Two of these bolts clamp a vise body to its round base, and when slack they must travel with the body through a full circle. The base has a circular slot of 51.5 mm mean radius, 14 mm wide and 7 mm high, under a 9 mm opening; bolts come in through a 20 mm hole in the slot's floor. From the underside of the slot's lips, the body's washer seat is 18.5 mm up, and a 1.6 mm washer and a 6.8 mm high M8 nut go on it. The bolt passes an 8.4 mm slot in the body, carries 12 kN, and must not spin while the nut is turned with a spanner. It works in cutting fluid. At two per vise, 6,000 are needed each year.

The slot's walls can stop the bolt from spinning, so the head is square: 13 mm across in a 14 mm slot. Its corners are trimmed to 17.6 mm. They then pass the 20 mm entry hole and clear the slot's curved outer wall by 0.2 mm.

The head is 6 mm high in a slot of 7 mm. It overlaps each lip by 2 mm, about 50 mm² in all, so 12 kN presses with roughly 240 MPa.

The shank is 28.5 mm long. Seat, washer and nut take 26.9 mm, which leaves 1.6 mm beyond the nut.

At 6,000 a year the bolt is cold headed from 23MnB4, trimmed square, thread rolled and hardened to class 8.8. Stress in the thread is 12,000 N / 36.6 mm² = 328 MPa, about half of yield. A 0.4 mm radius eases the corner under the head.

CAD program (FreeCAD, mm):

```python
"""T-bolt, drawn upside down: z = 0 is the head face that bears on the slot's lips, and the shank runs down from it."""

import FreeCAD as App
import Part
from FreeCAD import Vector

BOLT_D = 8
BOLT_L = 28.5
BOLT_HEAD = 13
BOLT_HEAD_H = 6
BOLT_CORNERS = 17.6
BOLT_FILLET = 0.4
BOLT_CHAMFER = 0.8

head = Part.makeCylinder(BOLT_CORNERS / 2, BOLT_HEAD_H).common(
    Part.makeBox(BOLT_HEAD, BOLT_HEAD, BOLT_HEAD_H, Vector(-BOLT_HEAD / 2, -BOLT_HEAD / 2, 0))
)
shank = Part.makeCylinder(BOLT_D / 2, BOLT_L, Vector(0, 0, -BOLT_L))

result = head.fuse(shank).removeSplitter()

# the circle where the shank meets the head is centred on the origin
root = [e for e in result.Edges if e.CenterOfMass.Length < 0.01]
result = result.makeFillet(BOLT_FILLET, root)

tip = [e for e in result.Edges if abs(e.CenterOfMass.z + BOLT_L) < 0.01]
result = result.makeChamfer(BOLT_CHAMFER, tip)

Part.show(result)
```
